In a walking toy robot, this link turns a crank's motion into a step. It carries the leg and moves the arm. One shape should serve left and right: 400,000 a year.

Datum: the crank pin's axis, on the crank disc's outer face; z runs up the link, x outward.

- Crank pin: 3.8 mm, with barbs that hold a hub ending at x = 4.0.
- Fixed shoulder peg: 4.7 mm at the link, with flats front and back that leave at most 4.5 mm across the fork as the link leans, sliding between z = 25.5 and 31.5. Along it, the link has x = 0 to 2.4.
- Leg: inner face at x = 2.2, with a 6.5 mm opening round the crank pin for the link's hub, and two sockets for 3 mm pegs, 4 mm long, at z = −6 and −12.
- Arm: a slot 2.7 mm wide, from x = 6.3 outward, is driven at z = 12. Above the crank pin, other parts of the link stay below x = 6. Between z = 17 and 20 the arm's rim steps in to x = 4.0.
- Load: with 20 N on one foot, the floor pushes up 21 mm inboard, so the upper end takes 15 N sideways.
- A child snaps it on and pulls it off.

Everything mounts from one side or the other of a flat plate, so the link is a 2 mm plate of PA66 with 30% glass fibre, injection moulded, with its pegs standing out along the draw. It is symmetrical about its length and fits both sides.

The eye has a 4.0 mm bore and is 3.8 mm long, which steadies the link on the pin. The top is an open fork, 4.7 mm wide, so it slides on the shoulder peg and can be fitted from below. At the shortest distance 0.7 mm remains to its floor.

The sideways 15 N decides the section. Just above the eye, the 4.4 mm wide waist sees about 320 N mm. A flat plate would reach about 110 MPa. A rib 1.2 mm thick and 3.2 mm high brings that down to about 45 MPa. That is still the yield of ABS, which would leave no margin for a hard press on one foot.

Below the eye it is worse. The flat 7.6 mm wide plate between the eye and the upper leg peg carries up to the foot's whole 20 N × 21 mm = 420 N mm, or about 83 MPa. The leg lies against it, so a rib has no room, and ABS would yield there at about 11 N on the foot. PA66 with 30% glass fibre holds about 120 MPa when moist, 1.4 times the 83 MPa. The link is gated at its lower end, so that the fibres, and the weld line past the eye, run along it. The glass calls for a hardened mould. A hard press on one foot must still be tested.

The arm's pin is 2.4 mm thick, on a 3.4 mm boss that shortens its free length.

The model, in CadQuery:

```python
"""Leg link, in PA66-GF30, gated at its lower end. Along z from the crank pin; one moulding serves both sides.
x counts from the robot's middle: the crank disc's outer face, x = 0 in the brief, lies at 19.0 here."""

import math
import cadquery as cq

WALL = 1.2
DRAFT = 1.0
SLIP, PLAY = 0.1, 0.2  # SLIP between the eye's end and the crank pin's barbs, PLAY across the fork
LEAD_IN = 0.3
FAR = 45
PEG_L = 4.0
HEAD_L = 1.6
THROW = 3.0
SHOULDER = (1.0, 28.5)
PIVOT_D = 4.5
DISC_X = 16.5
DISC_T = 2.5
CRANK_PIN_L = 5.7
EYE_BORE = 4.0
EYE_END = DISC_X + DISC_T + CRANK_PIN_L - HEAD_L - SLIP
LINK_X, LINK_T, LINK_W, LINK_EDGE, LINK_FOOT, LINK_EYE_D = 19.2, 2.0, 7.6, 0.4, -15.0, 6.0
FORK_W, FORK_PAST, FORK_R, FORK_SPARE = 9.0, 1.5, 1.5, 0.7  # the fork on the shoulder peg
LINK_WAIST = [(LINK_W / 2, 3.5, 3), (2.2, 7, 3), (2.2, 17, 3), (FORK_W / 2, 22, 3)]
LEG_PEGS, LEG_PEG_D, ARM_PIN = (-6.0, -12.0), 3.0, 12.0  # along the link from the crank pin
ARM_PIN_D, ARM_PIN_END, ARM_PIN_BOSS_D, ARM_PIN_BOSS_X = 2.4, 28.5, 3.4, 24.6
LINK_RIB_X, LINK_RIB = 24.4, (2.7, 13.0, 22.0)  # from the eye, full height to here, and run out under the fork

LINK_L = math.hypot(*SHOULDER)


def outline(corners, x, inset=0.0):
    """A wire at x through counterclockwise corners (y, z, radius), moved inward by inset."""
    points = [cq.Vector(y, z, 0) for y, z, _ in corners]
    turns = []
    for k, point in enumerate(points):
        come = (point - points[k - 1]).normalized()
        go = (points[(k + 1) % len(points)] - point).normalized()
        half = math.acos(come.dot(go)) / 2
        both = come + go
        point = point + cq.Vector(-both.y, both.x, 0) * (inset / (1 + come.dot(go)))
        radius = corners[k][2] - math.copysign(inset, come.cross(go).z)
        run = radius * math.tan(half)
        middle = point + (go - come).normalized() * (radius / math.cos(half) - radius)
        turns.append((point - come * run, middle, point + go * run))
    wire = cq.Workplane("YZ", origin=(x, 0, 0)).moveTo(turns[0][0].x, turns[0][0].y)
    for k, (start, middle, end) in enumerate(turns):
        if k:
            wire = wire.lineTo(start.x, start.y)
        wire = wire.threePointArc((middle.x, middle.y), (end.x, end.y))
    return wire.close().val()


def turned(z, profile):
    """A profile of (x, radius) turned about the line along x at height z."""
    return cq.Workplane("XY", origin=(0, 0, z)).polyline(profile).close().revolve(360, (0, 0), (1, 0))


def post(z, d, start, end, draft=DRAFT / 2, lead=0.0):
    """A round post, d across at its end, where lead is its chamfer, and wider by the draft at its start."""
    root = d / 2 + (end - start) * math.tan(math.radians(draft))
    tip = [(end - lead, d / 2), (end, d / 2 - lead)] if lead else [(end, d / 2)]
    return turned(z, [(start, 0), (start, root), *tip, (end, 0)])


def link_eye():
    """The eye's bore, with a lead-in at its mouth."""
    r = EYE_BORE / 2
    return turned(0, [(LINK_X, 0), (LINK_X, r + LEAD_IN), (LINK_X + LEAD_IN, r), (EYE_END, r), (EYE_END, 0)])


face, low, high = LINK_X + LINK_T, LINK_L - THROW - FORK_SPARE, LINK_L + THROW + FORK_PAST
edge = [(LINK_W / 2, LINK_FOOT, LINK_W / 2 - SLIP), *LINK_WAIST, (FORK_W / 2, high, FORK_R)]
corners = edge + [(-y, z, radius) for y, z, radius in edge[::-1]]
lean = LINK_T * math.tan(math.radians(DRAFT))
plate = cq.Solid.makeLoft([outline(corners, LINK_X), outline(corners, face, lean)], True)
link = cq.Workplane(obj=plate).faces(">X").edges().fillet(LINK_EDGE)

# The fork runs on the shoulder peg's flats
gap = PIVOT_D + PLAY
fork = (
    cq.Workplane("YZ", origin=(LINK_X - 1, 0, (low + high) / 2))
    .rect(gap, high - low + gap)
    .extrude(LINK_T + 2)
    .edges("|X")
    .fillet(gap / 2 - 0.05)
)
link = link.cut(fork)

# Eye, and the rib that stiffens the waist
link = link.union(post(0, LINK_EYE_D, face, EYE_END))
rib = [
    (face - 0.5, LINK_RIB[0]),
    (LINK_RIB_X, LINK_RIB[0]),
    (LINK_RIB_X, LINK_RIB[1]),
    (face, LINK_RIB[2]),
    (face - 0.5, LINK_RIB[2]),
]
link = link.union(
    cq.Workplane("YZ", origin=(face, 0, (LINK_RIB[0] + LINK_RIB[2]) / 2))
    .rect(WALL, LINK_RIB[2] - LINK_RIB[0])
    .extrude(LINK_RIB_X + 1 - face, taper=DRAFT / 2)
    .intersect(cq.Workplane("XZ").polyline(rib).close().extrude(FAR, both=True))
)
link = link.cut(link_eye())

# Pegs for the leg, and the pin that swings the arm
for z in LEG_PEGS:
    link = link.union(post(z, LEG_PEG_D, face, face + PEG_L, draft=0, lead=LEAD_IN))
link = link.union(post(ARM_PIN, ARM_PIN_BOSS_D, face, ARM_PIN_BOSS_X, lead=LEAD_IN))
link = link.union(post(ARM_PIN, ARM_PIN_D, face, ARM_PIN_END, lead=LEAD_IN))

result = link
```
